- Part: rear cover of a rocking roller in a lint brush. It completes the drum, must carry no hair out of the chamber, and keeps the roller turning once the cloth has left the fabric.
- Datum: roller axis and mid-length; angles from the front, on the outer side; mm.
- Roller: rim radius 13.7, length 84. It ends in a flat 5 behind the axis, with a hollow 20.8 wide and 78.2 long at its mouth.
- Fabric: lies 14.5 from the axis. The cloth drives up to about 95°; this part must drive on to 160°, with 1.5 N of drag.
- Pressure on the roller: from about 3 N. Smooth plastic grips fabric with a friction of about 0.3.
- Housing lip: passes at radius 14.18 over the middle 76.6 of the length, and at 14.97 beyond that.
- Quantity: 400,000 a year, two in each brush.

The cover has to be smooth for the chamber and rough for the fabric. The housing's lip settles where: only the ends have room for anything above the drum.

Smooth plastic would need 1.5 / 0.3 = 5 N of pressure. Each end therefore has a tread of five round teeth, 2.5 mm wide and 0.8 mm above the drum, so that they reach the fabric at 14.5 mm. They stand every 10° from 115° to 155°. With an estimated friction of 0.7 they need about 2.1 N. The rest is plain drum.

It is moulded in ABS, like the roller, and glued to its flat. The inside is hollowed to leave a 2.6 mm wall. Two long lips, 1.2 mm thick and 2 mm deep, locate it in the roller's hollow with 0.2 mm of play on each side. Lips, hollow and teeth all lie along the pull.

The model, in CadQuery:

```python
"""Roller back. It closes the roller to a smooth drum that carries no hair out of the chamber."""

import cadquery as cq

RIB_T = 1.2
DRAFT, RIB_DRAFT = 1, 0.6
ROLLER_L = 84
RIM_R = 13.7
RIM_EDGE = 0.6
PILE_R = 14.5
CHORD_Y = 5
HOLLOW_R = 10.3
HOLLOW_BLEND = 1
ROLLER_END_T = 3
BACK_T, SPIGOT_H, SPIGOT_PLAY = 2.6, 2, 0.1  # the back that closes it
TREAD_ARC, TREAD_W, TEETH, TOOTH_R = (-155, -115), 2.5, 5, 0.6  # round teeth on both ends of the back, as high as the pile
TREAD_Z = ROLLER_L / 2 - RIM_EDGE - TREAD_W / 2
ENDS = (-1, 1)

width, length = 2 * (HOLLOW_R - SPIGOT_PLAY), ROLLER_L - 2 * (ROLLER_END_T + SPIGOT_PLAY)

hollow = (
    cq.Workplane("XY")
    .cylinder(ROLLER_L, RIM_R - BACK_T)
    .intersect(
        cq.Workplane("ZX", origin=(0, CHORD_Y - SPIGOT_H, 0))
        .sketch()
        .rect(ROLLER_L - 2 * BACK_T, width - 2 * RIB_T)
        .vertices()
        .fillet(HOLLOW_BLEND)
        .finalize()
        .extrude(RIM_R, taper=DRAFT)
    )
)

back = (
    cq.Workplane("XY")
    .cylinder(ROLLER_L + 0.1, RIM_R)
    .edges("%CIRCLE")
    .fillet(RIM_EDGE)
    .intersect(cq.Workplane("ZX").rect(ROLLER_L, 40).extrude(RIM_R + 1, taper=RIB_DRAFT))  # draft on both ends
)

# treads; each tooth stands along the pull
tooth = (
    cq.Workplane("XY", origin=(0, 0, -TREAD_W / 2))
    .moveTo(-TOOTH_R, 0)
    .threePointArc((0, TOOTH_R), (TOOTH_R, 0))
    .lineTo(TOOTH_R, -BACK_T)
    .lineTo(-TOOTH_R, -BACK_T)
    .close()
    .extrude(TREAD_W)
)
tread = (
    cq.Workplane("XY")
    .polarArray(PILE_R - TOOTH_R, TREAD_ARC[0] - 90, TREAD_ARC[1] - TREAD_ARC[0], TEETH, rotate=False)
    .eachpoint(lambda loc: tooth.val().moved(loc))
)
for end in ENDS:
    back = back.union(tread.translate((0, 0, end * TREAD_Z)))

back = back.intersect(
    cq.Workplane("ZX", origin=(0, CHORD_Y, 0)).rect(2 * ROLLER_L, 4 * RIM_R).extrude(2 * RIM_R)
)

# the hollow leaves two lips of this spigot
spigot = (
    cq.Workplane("XZ", origin=(0, CHORD_Y, 0))
    .sketch()
    .rect(width, length)
    .vertices()
    .fillet(HOLLOW_BLEND / 2)
    .finalize()
    .extrude(SPIGOT_H, taper=DRAFT)
)

result = back.union(spigot).cut(hollow)
```
